Wires have to pass through the middle of a robot's wrist joint without touching the motor shaft, which spins at 3,030 rpm. The same part brings the joint's slow output angle to a sensor at the far end. Distances run from its end at the output.

- 0 to 8.5 mm: held in the output flange's 10 H6 bore, without play.
- 9.5 to 91 mm: inside the motor shaft, whose bore is 11.3 mm.
- 92 to 97.5 mm: a magnetic sensor ring, bore 10.01 mm, held by a set screw; it needs a stop at 92 mm.
- 98.5 to 103.5 mm: a ball bearing with a 10 mm bore.
- 106 mm: a fixed plastic bush begins, which must not be touched.
- Eight loose wires need a clear way of at least 7 mm, with no sharp edge.
- Ring and bearing come off toward the far end for repairs.
- The only load is the wires' drag.
- 1,500 a year.

The shaft's bore limits the outside and the wires want the inside, so the wall has to be thin. Drawn 6061-T6 tube, 10.5 mm outside and 8 mm inside, leaves 0.4 mm all round to the spinning shaft. Only its ends are turned.

The output end is 10.02 mm across over 8.5 mm, for a light press in the flange. The step up to 10.5 mm stops it at the right depth. At 92 mm the outside steps down to 10 mm. This second step stops the sensor ring, and the bearing slides onto the same diameter, so both come off toward the far end.

The tube ends at 104.5 mm, 1 mm past the bearing and 1.5 mm short of the bush. Both mouths are rounded by 0.4 mm inside, because the wires twist against them as the joint turns.

The model, in FreeCAD:

```python
"""Small cable tube. Its output end, where the brief's distances start, lies at z = -59, and z runs toward the far end."""

import math

import FreeCAD as App
import Part
from FreeCAD import Vector

RING_HEIGHT = 5.5
ROOF = 6

# One size of joint. Its z runs along the axis toward the cap, x toward the side port, from where the two axes cross.
out = 44  # to the output end
race_h = 13
spline_h = 8
flex_h = 2.5
plate = 3
stack = 13
coil = 3.5
bearing = (7.5, 12, 5)  # bore radius, outer radius, width
tube_bearing = (5, 9.5, 5)
tube_r = 5.25
tube_wall = 1.25
tube_press = 0.01  # its radius over that of its seat in the output flange
brake_h = 12

front_bearing = -out - 0.5 - bearing[2]
race = -out + spline_h
flex = race + 1 + race_h
adapter = flex + flex_h
floor = adapter + plate
stack_start = floor + plate + 1 + coil
stack_end = stack_start + stack
sleeve = stack_end + coil + 4
brake = sleeve + plate - 1
brake_top = brake + brake_h
motor_ring = brake_top + 1
output_ring = motor_ring + RING_HEIGHT + 1
roof = output_ring + RING_HEIGHT + 1
roof_top = roof + ROOF
tube_foot = front_bearing - 1
tube_start = tube_foot - 8.5
tube_seat_r = tube_bearing[0]
tube_bore_r = tube_r - tube_wall


def half_section(profile):
    """The face to revolve about z. A square corner (r, z, c) has a chamfer c, or a radius -c."""
    points = [Vector(p[0], 0, p[1]) for p in profile]
    edges = []
    starts = []
    ends = []
    corners = []
    for i, p in enumerate(profile):
        size = p[2] if len(p) == 3 else 0
        before = (points[i - 1] - points[i]).normalize()
        after = (points[(i + 1) % len(points)] - points[i]).normalize()
        start = points[i] + before * abs(size)
        end = points[i] + after * abs(size)
        starts.append(start)
        ends.append(end)
        if size > 0:
            corners.append(Part.LineSegment(start, end).toShape())
        elif size < 0:
            middle = points[i] + (before + after) * (-size * (1 - math.sqrt(0.5)))
            corners.append(Part.Arc(start, middle, end).toShape())
        else:
            corners.append(None)
    for i, corner in enumerate(corners):
        if corner:
            edges.append(corner)
        edges.append(Part.LineSegment(ends[i], starts[(i + 1) % len(starts)]).toShape())
    return Part.Face(Part.Wire(edges))


def cable_tube_profile():
    """One step stops on the output flange, and the output encoder's ring stops on the other."""
    return [(tube_bore_r, tube_start, -0.4), (tube_seat_r + tube_press, tube_start, 0.3),
            (tube_seat_r + tube_press, tube_foot), (tube_r, tube_foot),
            (tube_r, output_ring), (tube_seat_r, output_ring),
            (tube_seat_r, roof_top, 0.3), (tube_bore_r, roof_top, -0.4)]


result = half_section(cable_tube_profile()).revolve(Vector(0, 0, 0), Vector(0, 0, 1), 360)
Part.show(result)
```
